This part turns a robot arm's line through a right angle, from the elbow joint's output to the forearm. 100 are needed a year.

Datum: the centre of the joint-side mouth, with z pointing into the part.
- Joint side, at z = 0: takes a spigot 108 mm in diameter and 12 mm deep, held by eight radial M4 countersunk screws at z = 6. The joint is 120 mm across.
- Forearm side: the mouth faces along x, 87 mm out and 66 mm up. It takes an 83 mm spigot, 12 mm deep, with six such screws 6 mm from the mouth.
- Rubber bands 12 mm wide cover the screws, on seats of 116 and 91 mm diameter.
- The upper arm moves below z = 0, so nothing may reach there.
- Wires and a thin coax pass through freely.
- Load: up to 190 N m about z when the joint's brake catches.
- Splashes and knocks; people touch it.

The part is a hollow bend that changes from a large round mouth to a smaller one. A356, sand cast round a core, gives that shape in one piece, and 100 a year doesn't pay for a die. The core is supported and cleaned out through the two mouths.

The wall is 5 mm in the bend and grows to 7.5 mm toward the mouths, where metal is needed for the machined seats. Sections blend smoothly, which helps the metal flow and leaves no edge to catch a hand.

Only the ports are milled: bores with a 0.5 mm lead-in, and seats for the bands. The radial holes are drilled and countersunk in a jig, so the screw heads lie under the bands. The casting is then powder coated, with the bores, the mouths' faces and the screw holes masked: the spigots have only 0.1 mm of play in diameter, and a coat of 0.06 mm all round the bore would take 0.12 mm.

At the smaller mouth the ring is 91 mm outside and 83 mm inside. 190 N m in bending gives about 8 MPa there, before the screw holes. Casting practice, not strength, sets the wall.

The part in build123d (millimetres):

```python
"""Elbow."""

import functools
import math
from collections import namedtuple
from types import SimpleNamespace
from build123d import *

CLEAR = {2: 2.4, 2.5: 2.9, 3: 3.4, 4: 4.5, 5: 5.5, 6: 6.6, 8: 9, 10: 11, 12: 13}
SUNK_HEAD, SUNK_BELOW = 2.24, 0.2  # ISO 10642 head over thread; how far it lies under the face
STUD = 6  # of a stock hexagon standoff
ELBOW_OFFSET = 131
COLLAR_T = 2
SEAL_GAP = 1
CAN_END = STUD + 1
STAR_T = 2
BOARD_T = 1.6
SOLENOID_SUNK = 3
HEAD_H = 0.95
HEAD_GAP = 0.75
CLUTCH_WASHER_T = 0.8
RING_T = 1.5
RING_HUB = 3
Port = namedtuple("Port", "od seat spigot band screw length count")
LARGE_PORT = Port(120, 116, 108, 12, 4, 12, 8)
ELBOW_PORT = Port(95, 91, 83, 12, 4, 12, 6)


def joint_sizes(**given):
    """A joint's axis is z, from the output toward the cap; its side port points along x."""
    j = SimpleNamespace(**given)
    j.d = j.port.od
    j.front = -j.collar + COLLAR_T + SEAL_GAP
    j.seat = -j.collar + j.gear_out_z
    j.ledge = j.seat + j.can_flange
    j.input_z = j.seat + j.gear_depth + 6
    j.stack_z = j.input_z + 2
    j.can_inside = j.stack_z + j.stack + j.end_turns + 1.5
    j.can_top = j.can_inside + CAN_END
    j.coil_z = j.can_top - SOLENOID_SUNK
    j.lip_z = j.can_inside + j.bearing[2] + 1
    j.star_z = j.lip_z + 3
    j.clutch_z = j.star_z - CLUTCH_WASHER_T
    j.disc_z = j.star_z + STAR_T + CLUTCH_WASHER_T
    j.clip_z = j.disc_z + j.disc[2]
    j.clip_top = j.clip_z + j.clip[1]
    j.shaft_end = j.bearing[0] - 1
    j.board_z = j.can_top + j.standoff
    j.shaft_top = j.board_z - 1.5
    j.code_z, j.code_r = j.board_z - HEAD_H - HEAD_GAP, j.star[0] / 2 - 4
    j.ring_z = j.board_z + BOARD_T + 1.5
    j.tube_top = j.ring_z + RING_T + RING_HUB
    return j


LARGE = joint_sizes(
    name="Large", port=LARGE_PORT, port_x=73, collar=65, wall=4, cap_seat=34, cap_top=68, cap_round=13,
    cap_r=52.5, cap_angles=(0, 125, -125), cap_screw=3, cap_screw_l=16, cap_post=9,
    gear_od=110, gear_flange=9, gear_pcd=102, gear_screw=4, gear_screws=12, gear_screw_l=20, gear_body=90, gear_depth=27.5,
    gear_out_z=21, gear_out_d=76, out_pcd=57, out_screw_l=12, out_web=6, gear_bore=29, input_d=42, input_pcd=35.5, input_screw=3, input_screw_l=16,
    motor_d=85, stack=13, end_turns=5.5, motor_gap=63, motor_bore=51, rim=2.2, hub=11, bearing=(25, 37, 7), can_flange=3, ledge_t=10,
    disc=(34, 0.6, 0.9, 1.5), clip=(22.9, 1.2, 3),  # 330 N: the star slips at 1.9 N m, or 190 at the output
    tube=(18, 15), star=(44, 6), solenoid=(24, 19, 14, 14), pin=4, standoff=15, board_d=90, board_r=37.5, board_screw=3, bus_d=2.7, rated=67, peak=150)
ELBOW_END, ELBOW_WALL = 87, 5
ELBOW_Z = ELBOW_OFFSET - LARGE.collar
ELBOW_ROWS = [(60, 12, -60, 12, 120), (60.5, 14, -56, 39, 118), (62, 16, -39, 71, 113), (65, 17.5, -8, 97, 107), (69, 18.5, 34, 111, 100), (75, 18.5, 75, 113.5, 95)]


def sides(points):
    """The lines and arcs of a closed outline, as (start, end, radius); the radius is + to the left. A third number on a point rounds (+) or chamfers (-) that corner."""
    cuts = []
    for before, here, after in zip([points[-1], *points], points, [*points[1:], points[0]]):
        p, size = Vector(here[:2]), here[2] if len(here) > 2 else 0
        a, b = (Vector(before[:2]) - p).normalized(), (Vector(after[:2]) - p).normalized()
        reach = size / math.tan(math.radians(a.get_angle(b)) / 2) if size > 0 else -size
        cuts.append((p + a * reach, p + b * reach, math.copysign(size, b.cross(a).Z) if size > 0 else 0))
    chain = [s for cut, following in zip(cuts, [*cuts[1:], cuts[0]]) for s in (cut, (cut[1], following[0], 0))]
    return [s for s in chain if (s[1] - s[0]).length > 1e-6]


def sketch(points, plane=Plane.XY):
    with BuildSketch(plane) as face:
        with BuildLine():
            for a, b, radius in sides(points):
                RadiusArc(a, b, -radius) if radius else Line(a, b)
        make_face()
    return face.sketch


def rod(d, low, high, at=(0, 0), plane=Plane.XY, mode=Mode.ADD):
    with Locations(plane.location * Pos(*at, (low + high) / 2)):
        Cylinder(d / 2, high - low, mode=mode)


def oblong(length, width, corner=0, at=(0, 0)):
    return [(at[0] + u * length / 2, at[1] + v * width / 2, corner) for u, v in ((-1, -1), (1, -1), (1, 1), (-1, 1))]


Drilling = namedtuple("Drilling", "at along d depth tap thread sink ream flat fine", defaults=(0, 0, 0, False, False, 0))


def drill(holes):
    for h in holes:
        mouth = Plane(h.at, z_dir=h.along)
        if h.depth > h.thread:
            rod(h.d, 0, h.depth, plane=mouth, mode=Mode.SUBTRACT)
        if h.tap:
            rod(h.tap, 0, h.thread, plane=mouth, mode=Mode.SUBTRACT)
        if h.sink:
            with Locations(mouth.location * Pos(0, 0, h.sink / 4)):
                Cone(h.sink / 2, 0, h.sink / 2, mode=Mode.SUBTRACT)


def radial(port, d, z, frame=Location()):
    """The mouths of a ring of radial holes, with z pointing outward."""
    return [frame * Rot(0, 0, 360 * (k + 0.5) / port.count) * Pos(d / 2, 0, z) * Rot(0, 90, 0) for k in range(port.count)]


def port_holes(port, mouth):
    return [Drilling(p.position, -Plane(p).z_dir, CLEAR[port.screw], (port.seat - port.spigot) / 2 + 0.5, sink=SUNK_HEAD * port.screw + 2 * SUNK_BELOW)
            for p in radial(port, port.seat, -port.band / 2, mouth)]


def port_cut(port, mouth):
    """The seat of the band, and the bore of the spigot with its lead-in."""
    r, plane = port.spigot / 2, Plane(mouth * Rot(90, 0, 0))
    for points in ([(0, -port.band), (r, -port.band), (r, -0.5), (r + 0.5, 0), (0, 0)], oblong(6, port.band, 0, (port.seat / 2 + 3, -port.band / 2))):
        revolve(sketch(points, plane), Axis(mouth.position, Plane(mouth).z_dir), mode=Mode.SUBTRACT)


ELBOW_MOUTHS = ((LARGE_PORT, Rot(180, 0, 0)), (ELBOW_PORT, Pos(ELBOW_END, 0, ELBOW_Z) * Rot(0, 90, 0)))


@functools.cache
def elbow_body(wall=0):
    """The bend between the two ports; with a wall, the room inside, which narrows toward them."""
    with BuildPart() as bend:
        for (x0, z0, x1, z1, width), more in zip(ELBOW_ROWS, (2.5, 0.5, 0, 0, 0.5, 2.5)):
            across, less = Vector(x0 - x1, 0, z0 - z1), wall and wall + more
            with BuildSketch(Plane(((x0 + x1) / 2, 0, (z0 + z1) / 2), across, across.cross(Vector(0, 1, 0)))):
                Ellipse(across.length / 2 - less, min(width, across.length) / 2 - less)
        loft()
    return bend.part


def elbow_holes():
    return [h for port, mouth in ELBOW_MOUTHS for h in port_holes(port, mouth)]


with BuildPart() as elbow:
    add(elbow_body())
    add(elbow_body(ELBOW_WALL), mode=Mode.SUBTRACT)
    for port, mouth in ELBOW_MOUTHS:
        rod(port.seat, -port.band, 0, plane=Plane(mouth))
        port_cut(port, mouth)
    drill(elbow_holes())

result = elbow.part
```
